- Two flat rings turn together round a robot's torso and carry a camera boom on one side. This part joins them on the opposite side, so that they stay parallel.
- Rings: each 17 mm thick with its bush, and an 18 mm gap between them.
- Each ring has a flat, 108 mm from the axis and 95 mm wide, with two M4 threads 60 mm apart at mid-thickness, 9 mm deep.
- Load: up to 270 N of vertical shear when the boom is jolted.
- Room: everything must stay within 123 mm of the axis, where the edge of the chassis lid passes.
- Outdoors, washed down after use.
- One a year.

The load is slight: it passes from one ring to the other through two M4 screws in each, about 135 N a screw, so the lid's edge decides the shape. A flat plate on the rings' flats reaches furthest out at its two upright edges. With 4.76 mm plate, 90 mm wide, they lie at √(112.8² + 45²) = 121.4 mm from the axis and pass the lid with 1.6 mm to spare. The full 95 mm of the flats would leave almost nothing.

The screws are countersunk so that no head stands proud. The plate is thick enough to hold an M4 countersink with metal left under it.

In height it covers both rings, 52 mm, with the screws on each ring's middle. It is laser-cut from 6061-T6 and countersunk on a drill press, with no bends.

CAD program (CadQuery, mm):

```python
"""Ring tie. Joins the two rings on the side away from the boom; y is the height above the ground, where the lower ring starts at 479, and z = 0 lies on the rings' flats."""

import cadquery as cq

PLATE = 4.76
RING_T = 17
RING_Z = (479, 514)
TIE_W = 90
RING_SCREW_Y = 30
METRIC = {3: (0.5, 2.5, 3.4, 6.5), 4: (0.7, 3.3, 4.5, 8), 5: (0.8, 4.2, 5.5, 10), 6: (1, 5, 6.6, 11), 8: (1.25, 6.8, 9, 15), 10: (1.5, 8.5, 11, 18)}

TIE_SCREWS = [(y, z + RING_T / 2) for y in (-RING_SCREW_Y, RING_SCREW_Y) for z in RING_Z]

tie = (
    cq.Workplane("XY")
    .center(0, (RING_Z[0] + RING_Z[1] + RING_T) / 2)
    .rect(TIE_W, RING_Z[1] + RING_T - RING_Z[0])
    .extrude(PLATE)
    .edges("|Z")
    .fillet(3)
    .faces(">Z")
    .workplane(origin=(0, 0, PLATE))
    .pushPoints(TIE_SCREWS)
    .cskHole(METRIC[4][2], 2.24 * 4, 90)
)

result = tie
```
